A toothed belt, HTD 710-5M-15, turns the tilt axis's input shaft in a robot's wrist, and this pulley sits on that shaft. The drive is one to one, with shafts 250 mm apart and a tension roller on the belt's back. From the shaft's 15 mm collar outward, a 12 mm end stands 15.8 mm proud, with a 4 × 4 × 14 key centred at 7.5 mm and an M5 thread in its face. Another pulley ends 1 mm inboard of the collar's outer face. The far pulley guides the belt on its outer side only, with a flange whose inner face lies 17 mm outward of the collar's outer face. Peak torque is 7.3 N·m and speed 3,270 rpm, in a dry, closed case. Quantity: 1,500 a year.

Belt length sets the tooth count. Two spans of 250 mm leave 210 mm for two equal half wraps, so 40 teeth use 200 and leave 10 mm for the roller to take up. At a pitch radius of 31.8 mm the peak pull is 230 N, or 15 N per mm of belt.

The pulley is turned from C45 bar, its grooves are milled and its keyway is broached. The grooves are 18 mm long for the 15 mm belt. One flange, 1 mm thick, guards the inner side; the far pulley does the outer. That puts the two flanges 17 − 1 = 16 mm apart and gives the belt 1 mm of side play. A 2 mm flange would leave 15 mm and no play, and a belt a few tenths too wide would rub on both; nor can the flange grow inboard, where the next pulley ends 1 mm away. Its corners are broken by 0.3 mm, so that they don't cut the belt. The outer end stays open, so the belt slips on from there.

The hub is 16 mm long, 0.2 more than the shaft's end, so an end screw's washer clamps it against the collar. A recess 20 mm across and 3 deep takes the washer inside the pulley's width.

CAD program (build123d, mm):

```python
"""Wrist pulley."""

import math
from collections import namedtuple
from functools import cache
from build123d import *

X, Y, Z = Vector(1, 0, 0), Vector(0, 1, 0), Vector(0, 0, 1)
CUTTER_R = 9
EDGE = 0.5
PITCH = {3: 0.5, 4: 0.7, 5: 0.8, 6: 1, 8: 1.25, 10: 1.5, 12: 1.75, 16: 2, 18: 1.5, 20: 1.5, 23: 1, 33: 2}
BEARINGS = {3004: (20, 42, 16), 3201: (12, 32, 15.9), 6201: (12, 32, 10), 6804: (20, 32, 7), 6816: (80, 100, 10),
            6901: (12, 24, 6), 6904: (20, 37, 9), 6906: (30, 47, 9), 6908: (40, 62, 12)}
SHAFT_SEALS = {12: (19, 5), 15: (35, 7), 25: (35, 7), 40: (62, 7)}  # by shaft: outside, width
TIGHT, SHAFT_TIGHT = 0.007, 0.005  # on the radius of a bearing seat: N6 in housings and m5 on hubs, k5 on the thin shafts
LIGHT, SHAFT_LIGHT = 0.005, 0.002  # M5 in steel pulleys and j5 under a 6901: together they take 11 um of its 18 to 33 um of C4 clearance
IN_PULLEY = {size: BEARINGS[size][1] - 2 * LIGHT for size in (6901, 6904)}
Bolts = namedtuple("Bolts", "count m circle first")
Motor = namedtuple("Motor", "flange flange_t pilot bolts body body_l cap cap_l length shaft shaft_l journal raised", defaults=(0,))  # raised: the screws' seats above the flange
WRIST_MOTOR = Motor(126, 12, 110, Bolts(4, 8, 145, 45), 122, 160, 108, 194, 207, 19, 30, 19)
BELT_MOTOR = WRIST_MOTOR._replace(shaft=22, shaft_l=70, journal=25)  # axes 4 and 5: a long shaft in a 6205 front bearing
MOTOR_4_AHEAD = 44
MITRE_BACK = 42
ARM_PULLEY_TEETH, WRIST_PULLEY_TEETH, BELT_PITCH, GROOVE_R, GROOVE_DEPTH, GROOVE_TIP_R = 36, {5: 40, 6: 36}, 5, 1.6, 2.1, 0.5  # HTD 5M
ARM_PULLEY_W, WRIST_PULLEY_W, PULLEY_FLANGE, PULLEY_HUB = 17, {5: 17, 6: 11}, 2, 16  # no belt pulls more than 17 N a mm of width at peak torque
ARM_BELT_AT = {5: 52, 4: 84}  # from the wrist motors' face
WRIST_BELT_AT = {6: 68, 5: 82}  # from the middle plane
THIN_FLANGE = 1  # on the wrist pulley: it stands 16 from the far pulley's flange, which gives the 15 mm belt 1 mm of side play
PULLEY_SHOULDER, PULLEY_SCREW, PULLEY_SHRINK = 26, 32, 0.015  # from the motor's face; the motor pulleys are shrunk on against the shoulder
Key = namedtuple("Key", "w h length seat way")  # depths of the seat in the shaft and of the way in the hub
KEYS = {12: Key(4, 4, 14, 2.5, 1.8), 19: Key(6, 6, 20, 3.5, 2.8), 22: Key(6, 6, 28, 3.5, 2.8),
        **dict.fromkeys((20, 30), Key(5, 3, 16, 1.9, 1.2))}  # DIN 6885, the low form on tubes
Shaft = namedtuple("Shaft", "d bore start end keys seat collar tapped land splines tight", defaults=(None, None, (), None, None, SHAFT_TIGHT))
SHAFTS = {
    "Drive tube 4": Shaft(30, 24, 103, 595, (112.5, 583)),
    "Drive tube 5": Shaft(20, 14.2, 66.5, 630, (75.5,), (66.5, 94)),
    "Drive shaft 6": Shaft(12, 0, 34, 644, (), (34, 59)),
    "Wrist tube 5": Shaft(20, 14.2, 660, 765, (753,), land=(683, 715), splines=(5, 676)),
    "Wrist shaft 6": Shaft(12, 0, 646, 900, (885,), land=(760, 776), splines=(6, 660)),
    "Cross shaft 5": Shaft(12, 0, 19, 97.8, (32, 89.5), (MITRE_BACK, 73), WRIST_BELT_AT[5], (1,), (73, WRIST_BELT_AT[5])),
    "Cross shaft 6": Shaft(12, 0, 19, 83.8, (32, 75.5), (MITRE_BACK, MITRE_BACK + BEARINGS[3201][2]), WRIST_BELT_AT[6], (1,), (57, WRIST_BELT_AT[6])),
    "Through shaft": Shaft(12, 0, -92.5, 97.8, (-85.4, 89.5), (74, 80), WRIST_BELT_AT[5], (1, -1), (64, 74), tight=SHAFT_LIGHT),
    "Input shaft": Shaft(12, 0, 19, 130, (32, 119), (MITRE_BACK, 99), 105, tight=SHAFT_LIGHT),
}
Drilling = namedtuple("Drilling", "kind at along d depth")  # kind: clear, flat, ream or tap
Seat = namedtuple("Seat", "plane d high inner lead", defaults=(0, 0))  # a round machined face or bore, from its floor outward
Pad = namedtuple("Pad", "plane w h high r", defaults=(CUTTER_R,))  # an oblong machined face


def frame(at, z_dir, x_dir=None):
    return Plane(at, x_dir=x_dir or (X if abs(Vector(z_dir).X) < 0.01 else Y if abs(Vector(z_dir).Y) < 0.01 else Z), z_dir=z_dir)


def polar(r, angle):
    return r * math.cos(math.radians(angle)), r * math.sin(math.radians(angle))


def holes(kind, faces, d, depth, above=0):
    """Holes into the given faces, begun `above` them."""
    return [Drilling(kind, f.origin + f.z_dir * above, -f.z_dir, d, depth + above) for f in faces]


def outline(points):
    """A face from corners (x, y) or (x, y, radius)."""
    face = Face(Wire.make_polygon([p[:2] for p in points]))
    for x, y, radius in (p for p in points if len(p) == 3):
        face = face.fillet_2d(radius, [face.vertices().sort_by_distance((x, y, 0))[0]])
    return face if face.normal_at().Z > 0 else -face


def broken(points, edge=EDGE):
    """A turned outline with a chamfer on each square outside corner."""
    turn = math.copysign(1, sum(a[0] * b[1] - b[0] * a[1] for a, b in zip(points, points[1:] + points[:1])))
    out = []
    for a, b, c in zip(points[-1:] + points[:-1], points, points[1:] + points[:1]):
        u, v = Vector(b) - Vector(a), Vector(c) - Vector(b)
        if b[0] > 0 and u.normalized().cross(v.normalized()).Z * turn > 0.99 and min(u.length, v.length) > 2.5 * edge:
            out += [tuple(Vector(b) - u.normalized() * edge)[:2], tuple(Vector(b) + v.normalized() * edge)[:2]]
        else:
            out.append(b)
    return out


def turned(points, plane=Plane.XY):
    """The outline (r, z) revolved about the plane's z."""
    return plane * Solid.revolve(Plane.XZ * outline(points), 360, Axis.Z)


def prism(plane, face, length):
    return Solid.extrude(plane * face, plane.z_dir * length)


def oblong(w, h, r):
    with BuildSketch() as sketch:
        if abs(min(w, h) - 2 * r) < 1e-6:
            SlotOverall(max(w, h), 2 * r, rotation=0 if w > h else 90)
        else:
            RectangleRounded(w, h, r)
    return sketch.face()


def cutter(feature):
    """The metal that a seat, pad or hole takes away."""
    if isinstance(feature, Pad):
        return prism(feature.plane, oblong(feature.w, feature.h, feature.r), feature.high)
    if isinstance(feature, Seat):
        r, high, lead = feature.d / 2, feature.high, feature.lead
        mouth = [(r, high - lead), (r + lead + 0.2, high + 0.2)] if lead else [(r, high)]
        return turned([(feature.inner / 2, 0), (r, 0), *mouth, (feature.inner / 2, mouth[-1][1])], feature.plane)
    r, depth = feature.d / 2, feature.depth
    wall = [(r, 0), (r, depth)]
    if feature.kind == "tap":
        r, depth = r - PITCH[feature.d] / 2, depth + 3 * PITCH[feature.d]
        wall += [(r, feature.depth), (r, depth)]
    if feature.kind == "ream":
        r, depth = r - 0.075, depth + 0.5
        wall += [(r, feature.depth), (r, depth)]
    return turned([(0, 0), *wall, (0, depth + (0 if feature.kind == "flat" else 0.6 * r))], frame(feature.at, feature.along))


def machine(features):
    """Cuts faces and bores one after another, then the holes kind by kind."""
    for feature in features:
        if not isinstance(feature, Drilling):
            add(cutter(feature), mode=Mode.SUBTRACT)
    for kind in ("flat", "clear", "ream", "tap"):
        if tools := [cutter(f) for f in features if isinstance(f, Drilling) and f.kind == kind]:
            add(tools, mode=Mode.SUBTRACT)


def side(r, z, angle=0):
    """A spot on a round piece's side."""
    return frame((*polar(r, angle), z), (*polar(1, angle), 0), Z)


def keyway(d, z0, z1):
    return Pos(Z=z0) * Solid.make_box(d / 2 + KEYS[d].way, KEYS[d].w, z1 - z0, Plane((0, -KEYS[d].w / 2, 0)))


def set_screw_hole(r, z, m, bore):
    return holes("tap", [side(r, z)], m, r - bore / 2 + 2 * PITCH[m] + 1)


TRUNNION_SHOULDER = MITRE_BACK + BEARINGS[3004][2]
Pulley = namedtuple("Pulley", "teeth outline floor top bore holes", defaults=(None, ()))  # its grooves run from the flange at floor to the free end at top; the bore has a keyway


def pulley_r(teeth):
    return round(teeth * BELT_PITCH / math.pi / 2 - 0.57, 2)


def motor_pulley(axis):
    r, at, shaft = pulley_r(ARM_PULLEY_TEETH), ARM_BELT_AT[axis] - MOTOR_4_AHEAD * (axis == 4), BELT_MOTOR.shaft
    bore, hub = (shaft - PULLEY_SHRINK) / 2, 21
    points = [(bore, PULLEY_SHOULDER), (hub, PULLEY_SHOULDER), (hub, at - PULLEY_FLANGE), (r + 3, at - PULLEY_FLANGE), (r + 3, at), (r, at), (r, at + ARM_PULLEY_W), (bore, at + ARM_PULLEY_W)]
    return Pulley(ARM_PULLEY_TEETH, broken(points), at, at + ARM_PULLEY_W, shaft, set_screw_hole(hub, PULLEY_SCREW, 6, shaft))


def tube_pulley(bore, bearing, end):
    r, w, d, deep = pulley_r(ARM_PULLEY_TEETH), ARM_PULLEY_W, IN_PULLEY[bearing], BEARINGS[bearing][2]
    points = [(d / 2, 0), (r, 0), (r, w), (r + 3, w), (r + 3, w + PULLEY_FLANGE), (23, w + PULLEY_FLANGE), (23, TUBE_PULLEY_L), *end, (bore / 2, deep), (d / 2, deep)]
    return Pulley(ARM_PULLEY_TEETH, broken(points), w, 0, bore, set_screw_hole(23, TUBE_PULLEY_L - 6, 6, bore))


def wrist_rim(axis, z=0, flange=PULLEY_FLANGE):
    r = pulley_r(WRIST_PULLEY_TEETH[axis])
    return [(r + 3, z), (r + 3, z + flange), (r, z + flange), (r, z + WRIST_PULLEY_L[axis])]


def wrist_pulley(axis, flange_outside, flange=PULLEY_FLANGE):
    """An end screw clamps its hub against the shaft's collar."""
    length, r = WRIST_PULLEY_L[axis], 10
    hub = [(6, length), (6, length - PULLEY_HUB), (r, length - PULLEY_HUB), (r, 0)] if flange_outside else [(r, length), (r, PULLEY_HUB), (6, PULLEY_HUB), (6, 0)]
    points = broken(broken(wrist_rim(axis, 0, flange) + hub), 0.3)  # the second pass takes the corners of a thin flange, too short for the first
    return Pulley(WRIST_PULLEY_TEETH[axis], points, flange, length, 12)


TUBE_PULLEY_L, WRIST_PULLEY_L = 30, {axis: w + PULLEY_FLANGE for axis, w in WRIST_PULLEY_W.items()}
JOURNAL_4_R, JOURNAL_4_END = BEARINGS[6908][0] / 2 + TIGHT, TUBE_PULLEY_L + BEARINGS[6908][2]
HOLLOW_END, HOLLOW_SEAT = WRIST_BELT_AT[6] + WRIST_PULLEY_L[6], SHAFTS["Through shaft"].seat[0]
HOLLOW_SEAL_Z = HOLLOW_SEAT - SHAFT_SEALS[12][1] - 0.5
HOLLOW_JOURNAL_D, HOLLOW_LAND_D = BEARINGS[3004][0] + 2 * TIGHT, 25


def hollow_outline(stock=0):
    """With `stock` for grinding on the journal and the seal's land."""
    journal, land, seat, seal = HOLLOW_JOURNAL_D / 2 + stock, HOLLOW_LAND_D / 2 + stock, IN_PULLEY[6901] / 2, SHAFT_SEALS[12][0] / 2
    return broken([(7, 20), (9.99, 20), (9.99, MITRE_BACK), (journal, MITRE_BACK + 0.2), (journal, TRUNNION_SHOULDER), (land, TRUNNION_SHOULDER), (land, WRIST_BELT_AT[6]),
                   *wrist_rim(6, WRIST_BELT_AT[6]), (seat, HOLLOW_END), (seat, HOLLOW_SEAT), (seal, HOLLOW_SEAT), (seal, HOLLOW_SEAL_Z), (7, HOLLOW_SEAL_Z)])


PULLEYS = {
    "Motor pulley 4": motor_pulley(4),
    "Motor pulley 5": motor_pulley(5),
    "Tube pulley 4": tube_pulley(30, 6904, [(JOURNAL_4_R, TUBE_PULLEY_L), (JOURNAL_4_R, JOURNAL_4_END), (15, JOURNAL_4_END)]),
    "Tube pulley 5": tube_pulley(20, 6901, [(10, TUBE_PULLEY_L)]),
    "Cross pulley 5": wrist_pulley(5, True),
    "Cross pulley 6": wrist_pulley(6, True),
    "Wrist pulley": wrist_pulley(5, False, THIN_FLANGE),
    "Hollow pulley": Pulley(WRIST_PULLEY_TEETH[6], hollow_outline(), HOLLOW_END - WRIST_PULLEY_W[6], HOLLOW_END),
}


def groove_arcs(teeth, off=0):
    """The groove on the x axis as three arcs (start, centre, end): tip, round root, tip; `off` away from the metal."""
    r, apart = pulley_r(teeth), GROOVE_R + GROOVE_TIP_R
    root, tip_r = X * (r - GROOVE_DEPTH + GROOVE_R), r - GROOVE_TIP_R + 0.05
    angle = math.degrees(math.acos((root.X ** 2 + tip_r ** 2 - apart ** 2) / (2 * root.X * tip_r)))
    a, b = tips = [Vector(polar(tip_r, way * angle)) for way in (1, -1)]
    crests, flanks = zip(*[[tip + way.normalized() * (GROOVE_TIP_R + off) for way in (tip, root - tip)] for tip in tips])
    return [(crests[0], a, flanks[0]), (flanks[0], root, flanks[1]), (flanks[1], b, crests[1])]


def toothed_pulley(name, seats=()):
    pulley, arcs = PULLEYS[name], groove_arcs(PULLEYS[name].teeth)
    first, last = arcs[0][0], arcs[-1][-1]
    flanks = [Edge.make_three_point_arc(a, centre + (a + b - centre * 2).normalized() * (a - centre).length, b) for a, centre, b in arcs]
    groove = Face(Wire([*flanks, *Wire.make_polygon([last, last + X, first + X, first], close=False).edges()]))
    with BuildPart() as part:
        add(turned(pulley.outline))
        if pulley.bore:
            add(keyway(pulley.bore, -10, 80), mode=Mode.SUBTRACT)
        machine([*pulley.holes, *seats])
        with BuildSketch(Plane.XY.offset(pulley.floor)), PolarLocations(0, pulley.teeth):
            add(groove)
        extrude(amount=pulley.top - pulley.floor, mode=Mode.SUBTRACT)
    return part.part


@cache
def make_wrist_pulley():
    return toothed_pulley("Wrist pulley")


result = make_wrist_pulley()
```
